Two flat radiators lie beside a drone's carbon arm, one on each side, and are held at both ends. Each holding point uses two of this piece, so 240 are needed a year. The arm is a 30 mm tube that may not be drilled. At each point a 10 x 10 mm header bar lies square to the arm on either side, level with its axis, from 22 to 80 mm out, with a round plug head 9 mm across reaching to 82 mm. Coolant tubes 5 mm across leave one face of each header at 31, 51 and 71 mm from the arm's axis. A hose fitting with a 9 mm flange leaves the opposite face at 31 mm. A filled radiator weighs about 0.1 kg, runs at up to 80 °C and sees nearly 11 g in a hard landing. It must come off for cleaning.

Since the arm can't be drilled, two equal halves squeeze it from above and below. Each has a 15 mm radius for the tube and stops 0.5 mm short of the middle, so the screws close on the arm and not on the other half.

Each header drops into a seat 10.2 mm wide and 60.4 mm long, between 1.4 mm lips that keep it from sliding along the arm. The lips are cut away for the coolant tubes and for the hose fitting's flange.

Two M3 screws pass 19 mm either side of the axis, in the strip between arm and headers. Their hexagonal pockets, 5.8 mm across flats, take a nut or a cap head, so one shape serves as top and bottom.

The load is about 10 N a radiator, so the beam over each header is hollowed to 1.2 mm walls. Powder-printed PA12 makes those hollows without tooling and stands the coolant's heat.

The part in build123d (millimetres):

```python
"""Radiator bracket. One half; two of them squeeze the arm and both headers."""

from build123d import *

CLEAR = {2: 2.4, 2.5: 2.9, 3: 3.4, 4: 4.5, 5: 5.5}
ARM_D = 30
CORE_Y = 51
CORE_W = 58
CORE_TUBE_D = 5
CORE_TUBE_PITCH = 20
HEADER_W = 10
PLUG_HEAD = 9
BRACKET_L, BRACKET_MID, BRACKET_END, BRACKET_SCREW_Y, BRACKET_GAP, BRACKET_SEAT = 168, 18, 14, 19, 0.5, 12.5
BRACKET_LIP, BRACKET_WEB = 1.5, 1.2
LOW = (Align.CENTER, Align.CENTER, Align.MIN)


def rod(d, start, end):
    """A round bar or bore between two points."""
    way = Vector(end) - Vector(start)
    return Solid.make_cylinder(d / 2, way.length, Plane(origin=start, z_dir=way))


CORE_TUBES = (-CORE_TUBE_PITCH, 0, CORE_TUBE_PITCH)

flat = CORE_Y - CORE_W / 2 + 2
with BuildPart() as bracket:
    with BuildSketch(Plane.YZ) as side:
        Polygon((BRACKET_L / 2, BRACKET_GAP), (BRACKET_L / 2, BRACKET_END), (flat, BRACKET_MID), (-flat, BRACKET_MID), (-BRACKET_L / 2, BRACKET_END),
                (-BRACKET_L / 2, BRACKET_GAP), align=None)
        fillet(side.vertices().group_by(Axis.Y)[1], 4)
        Circle(ARM_D / 2, mode=Mode.SUBTRACT)
    extrude(amount=HEADER_W / 2 + BRACKET_LIP, both=True)
    for side in (1, -1):
        with Locations((0, side * (CORE_Y + 1))):  # the header's seat, between two lips
            Box(HEADER_W + 0.2, CORE_W + 2.4, HEADER_W, mode=Mode.SUBTRACT)
            Box(2 * HEADER_W, CORE_W, CORE_TUBE_D + 1, mode=Mode.SUBTRACT)
        add(rod(PLUG_HEAD + 0.6, (-HEADER_W, side * (CORE_Y + CORE_TUBES[0]), 0), (HEADER_W, side * (CORE_Y + CORE_TUBES[0]), 0)), mode=Mode.SUBTRACT)
        with Locations((0, side * (CORE_Y + 2), HEADER_W / 2 + BRACKET_WEB)):  # hollow between its flanks
            Box(HEADER_W + 2 * (BRACKET_LIP - BRACKET_WEB), CORE_W - 4, BRACKET_MID, align=LOW, mode=Mode.SUBTRACT)
    with BuildSketch(Plane.XY.offset(BRACKET_SEAT)):
        with Locations((0, BRACKET_SCREW_Y), (0, -BRACKET_SCREW_Y)):
            RegularPolygon(2.9, 6, major_radius=False)
    extrude(amount=BRACKET_MID, mode=Mode.SUBTRACT)
    with Locations((0, BRACKET_SCREW_Y), (0, -BRACKET_SCREW_Y)):
        Hole(CLEAR[3] / 2)

result = bracket.part
```
